A stereo depth camera looks out through a slot in a robot's curved chest. Your part fills the slot, holds a flat window and locates the camera. From outside, the slot must look black.

Datum: slot centre; depth measured forward from the robot's centre line.
- Shell: 3 mm thick, outer skin at about 116 in the middle, falling back toward the ends and the top. Slot 114 × 13, round ends.
- Camera: flat face 120 × 20 at depth 105. Four barrels, 7 across and 2 long, at x −40, −15, 10 and 40; one is an infrared projector.
- Window: clear, 110.5 × 9.5 × 2, round ends, parallel to the camera, 0.5 ahead of the barrels.

The projector's reflection off the window must not reach the other lenses. Loads: a finger's push from outside. Indoors. 120 a year.

Stray reflection settles the inside. Each barrel gets its own 7.5 mm hole, and the wall between holes runs right up to the window's adhesive, so light from the projector has no way across behind the window. Inside the window, light thrown back by the outer face lands less than 4 mm to the side, and the next hole is at least 17.5 mm away. The adhesive between them is black, cut away only at the lenses, and absorbs it. The same holes locate the camera, with 0.25 mm of play.

The window sits in a recess of 111 × 10 mm, against a floor 2.4 mm ahead of the camera's face. That allows 0.1 mm of adhesive and leaves the 0.5 mm gap. A push from outside presses the window onto its seat.

Outside, the rim follows the chest and lies flush in the slot with 0.3 mm round it. A flange 4 mm larger all round bonds behind the shell.

The curved rim and flange would need costly tooling for 120 pieces, so I print them in PA12. Matt carbon-black paint absorbs infrared as well as visible light.

The model, in FreeCAD:

```python
"""Slot bezel. Holds the window square to the camera. Each lens has its own hole, so the projector's glare off the window misses the imagers.

The origin is on the floor at the robot's centre line; z points up, and the front is -y."""

import math
import FreeCAD as App
import Part
from FreeCAD import Vector

WALL = 3
DRAFT = 3
BOND = 0.1
HEM_TOP = 351
TORSO_ROWS = [(325, 192, 221, 3.7), (HEM_TOP, 189, 212, 3.7), (390, 184, 191, 3.6), (435, 172, 162, 3.4), (480, 158, 134, 3.2), (530, 149, 117, 3), (575, 154, 121, 3), (630, 160, 127, 3), (720, 164, 132, 3), (870, 164, 137, 3),
              (1010, 164, 140, 3), (1085, 164, 135, 3), (1140, 162, 121, 2.9), (1177, 152, 103, 2.7), (1197, 134, 87, 2.5), (1204, 112, 78, 2.3), (1206, 84, 72, 2.05), (1208, 71, 70, 2), (1213, 69, 69, 2), (1226, 69, 69, 2)]
SLOT = (1152, 114, 13)  # height above the floor, width, height: the depth camera's window
SLOT_BACK = -105
LENS_AT, LENS_D, LENS_L = (-40, -15, 10, 40), 7, 2  # the barrels of the depth camera's imagers and projector
PANE, PANE_GAP = (110.5, 9.5, 2), 0.5  # the flat window in the slot, and the air between it and the lenses
PANE_Y = SLOT_BACK - LENS_L - PANE_GAP
BEZEL_PLAY, BEZEL_LEAD = 0.25, 0.3  # round the window and each barrel; their lead-in


def even(rows, count):
    """Rows at even steps, on curves that pass through the given ones and never overshoot them."""
    steps = [math.dist(a[:3], b[:3]) ** 0.6 for a, b in zip(rows, rows[1:])]
    rates = [[(v - u) / h for u, v in zip(a, b)] for a, b, h in zip(rows, rows[1:], steps)]
    slopes = [rates[0], *([2 * p * q / (p + q) if p * q > 0 else 0 for p, q in zip(a, b)] for a, b in zip(rates, rates[1:])), rates[-1]]
    out = []
    for i in range(count):
        s, k = i * sum(steps) / (count - 1), 0
        while k < len(steps) - 1 and s > steps[k]:
            s, k = s - steps[k], k + 1
        t, h = s / steps[k], steps[k]
        out.append([(1 + 2 * t) * (1 - t) ** 2 * a + t * (1 - t) ** 2 * h * p + t * t * (3 - 2 * t) * b + t * t * (t - 1) * h * q for a, b, p, q in zip(rows[k], rows[k + 1], slopes[k], slopes[k + 1])])
    return out


def neighbours(rows):
    return [(rows[max(k - 1, 0)], row, rows[min(k + 1, len(rows) - 1)]) for k, row in enumerate(rows)]


def half_oval(half, depth, n, angle):
    """A point of half an oval of fullness n; its flanks lean by the draft, and run on past the parting."""
    c, s = math.cos(angle), math.sin(angle)
    r = (abs(c) ** n + max(s, 0) ** n) ** (-1 / n)
    return half * r * c - depth * r * s * c * math.tan(math.radians(DRAFT)), depth * r * s


def torso_body(inset=0):
    """The front half of the torso as a solid, inset under its skin."""
    def point(row, angle):
        x, y = half_oval(*row[1:], angle)
        return Vector(x, -y, row[0])

    sections = []
    for before, row, after in neighbours(even(TORSO_ROWS, 44)):
        points = []
        for a in (i * math.pi / 20 for i in range(-1, 22)):
            rise = Vector(0, 0, 1) if row in (before, after) else point(after, a) - point(before, a)
            normal = (point(row, a + 0.01) - point(row, a - 0.01)).cross(rise).normalize()
            points.append(point(row, a) + normal * inset)
        skin = Part.BSplineCurve()
        skin.interpolate(Points=points, Parameters=[float(k) for k in range(len(points))])
        sections.append(Part.Wire([skin.toShape(), Part.makeLine(points[-1], points[0])]))
    return Part.makeLoft(sections, True, False, False, 8)


def front_prism(opening, grow=0, back=0):
    """An opening's outline, drawn from y = back out through the front."""
    z, width, height = opening
    reach, radius = (width - height) / 2, height / 2 + grow
    a, b = Vector(-reach, back, z - radius), Vector(reach, back, z - radius)
    c, d = Vector(reach, back, z + radius), Vector(-reach, back, z + radius)
    outline = Part.Wire([
        Part.makeLine(a, b),
        Part.Arc(b, Vector(reach + radius, back, z), c).toShape(),
        Part.makeLine(c, d),
        Part.Arc(d, Vector(-reach - radius, back, z), a).toShape(),
    ])
    return Part.Face(outline).extrude(Vector(0, -300, 0))


def insert_body(opening, back):
    """A plug that fills an opening flush with the skin, on a flange that is bonded behind the shell."""
    plug = torso_body().common(front_prism(opening, -0.3, back))
    flange = torso_body(WALL + BOND).common(front_prism(opening, 4, back))
    return plug.fuse(flange).removeSplitter()


seat, floor = (SLOT[0], *PANE[:2]), PANE_Y + BOND
mouth_back = PANE_Y - PANE[2]
mouth = front_prism(seat, BEZEL_PLAY + BEZEL_LEAD, mouth_back)
mouth = mouth.makeChamfer(BEZEL_LEAD, [e for e in mouth.Edges if abs(e.CenterOfMass.y - mouth_back) < 0.01])

bezel = insert_body(SLOT, SLOT_BACK)
bezel = bezel.cut(mouth)
bezel = bezel.cut(front_prism(seat, BEZEL_PLAY, floor))

radius = LENS_D / 2 + BEZEL_PLAY
front = Vector(0, -1, 0)
for x in LENS_AT:
    lens = Vector(x, SLOT_BACK, SLOT[0])
    bezel = bezel.cut(Part.makeCylinder(radius, SLOT_BACK - floor, lens, front))
    bezel = bezel.cut(Part.makeCone(radius + BEZEL_LEAD, radius, BEZEL_LEAD, lens, front))

result = bezel.removeSplitter()
Part.show(result)
```
